- Carries a capillary thermostat above the lid of a hot water tank.
- Datum: centre of the lid's top; y toward the thermostat.
- Thermostat: front face at y 60, body 44 wide, 36 high and 28 deep behind it, mass 75 g. A 6 mm setting shaft points forward at x 0, z 45. Two M4 threads at x ±14, z 45.
- It is lowered into place from above, shaft and all.
- The capillary's gland nut reaches y 41.5.
- The lid is flat to about 68 mm radius and runs at up to 96 °C.
- Load: a screwdriver's push and turn.
- 4,000 a year.

A plain angle does this job: a foot on the lid and an upright whose rear face lies at y 60. It is 1.2 mm stainless 304, laser cut, with one press-brake bend, and it is spot welded to the lid.

The foot runs 15 mm toward the lid's centre. That leaves room for welds, keeps 3.5 mm from the gland nut and stays on the flat of the lid. The piece is 40 mm wide, so its outer corners lie at 63 mm radius.

The shaft has to come in from above, so its slot is open at the top. It is 10 mm wide for the 6 mm shaft and ends 2 mm below it. The thermostat's weight is then taken by two M4 screws in 4.5 mm holes, which leave a little room to line up the threads. The upright is 53 mm high, 8 mm above the screws.

CAD program (CadQuery, mm):

```python
"""Thermostat bracket. y = 0 is the upright's rear face, 60 mm from the lid's centre; z = 0 is the lid's top."""

import cadquery as cq

STAT_Z = 45
STAT_SPAN = 28
STAT_T = 1.2
STAT_R = 1.5  # inner bend radius

bend = STAT_R + STAT_T
top = STAT_Z + 8

bracket = (
    cq.Workplane("YZ")
    .moveTo(-15, 0)
    .lineTo(-bend, 0)
    .tangentArcPoint((0, bend), relative=False)
    .lineTo(0, top)
    .lineTo(-STAT_T, top)
    .lineTo(-STAT_T, bend)
    .tangentArcPoint((-bend, STAT_T), relative=False)
    .lineTo(-15, STAT_T)
    .close()
    .extrude(20, both=True)
)

slot = cq.Workplane("XZ").center(0, STAT_Z + 6).slot2D(12 + 10, 10, 90).extrude(STAT_T)
holes = (
    cq.Workplane("XZ")
    .pushPoints([(-STAT_SPAN / 2, STAT_Z), (STAT_SPAN / 2, STAT_Z)])
    .circle(4.5 / 2)
    .extrude(3, both=True)
)

result = bracket.cut(slot).cut(holes)
```
